Each robot arm must show its type, serial number and ratings where a fitter standing beside the shoulder can read them. The place chosen is a flat, painted steel cover.

- Datum: the cover's upper rear corner, x forward, z up. The cover's other corners lie at (8, −134), (40, −134), (130, −70) and (130, −8).
- Screw heads 10 mm across stand at (11, −11), (22, −123) and (120, −62). They must stay free for a key.
- Lettering needs a field of at least 55 × 80 mm.
- The cover keeps dirt out of the housing behind it, so it may not be pierced.
- Indoor plant air, dust and wiping; no load.
- 500 a year.

The free field between three screw heads and a slanting edge decides the size. A plate 62 mm wide and 88 mm high, from (20, −100) to (82, −12), holds the lettering. With its rounded corners it stays about 4.5 mm clear of the nearest screw head and of the slanting edge.

Since the cover may not be pierced, the plate has no holes and is stuck on with adhesive. It carries no load, so 0.76 mm of aluminium 5052-H32 is enough, and it lies flat on the paint. Anodising stands up to wiping.

The blank is laser-cut, which needs no tool at 500 a year. Its corners are rounded to 3 mm so that a cloth doesn't catch and lift them.

The model, in OpenSCAD:

```openscad
// Name plate.
//
// x is forward and z up, but the origin is not the cover's corner: that corner,
// before rounding, lies at x = 166, z = 510, and the cover's outer face at y = 21.04.

$fn = 96;

SHEET = 3.04;
STOCK = 4;
SHOULDER_OUT = 312;
SHOULDER_UP = 630;
J2_MOTOR = [SHOULDER_OUT, 14, SHOULDER_UP];
BOWL_FLOOR = J2_MOTOR[1] + STOCK;
TURRET_COVER_LEVEL = BOWL_FLOOR + SHEET;
NAME_PLATE_T = 0.76;
NAME_PLATE_LEVEL = TURRET_COVER_LEVEL + NAME_PLATE_T;

module oblong(u0, u1, v0, v1, corner) {
    offset(r = corner)
        offset(delta = -corner)
            translate([u0, v0])
                square([u1 - u0, v1 - v0]);
}

module name_plate() {
    translate([0, NAME_PLATE_LEVEL, 0])
        rotate([90, 0, 0])
            linear_extrude(height = NAME_PLATE_T)
                oblong(186, 248, 410, 498, 3);
}

name_plate();
```
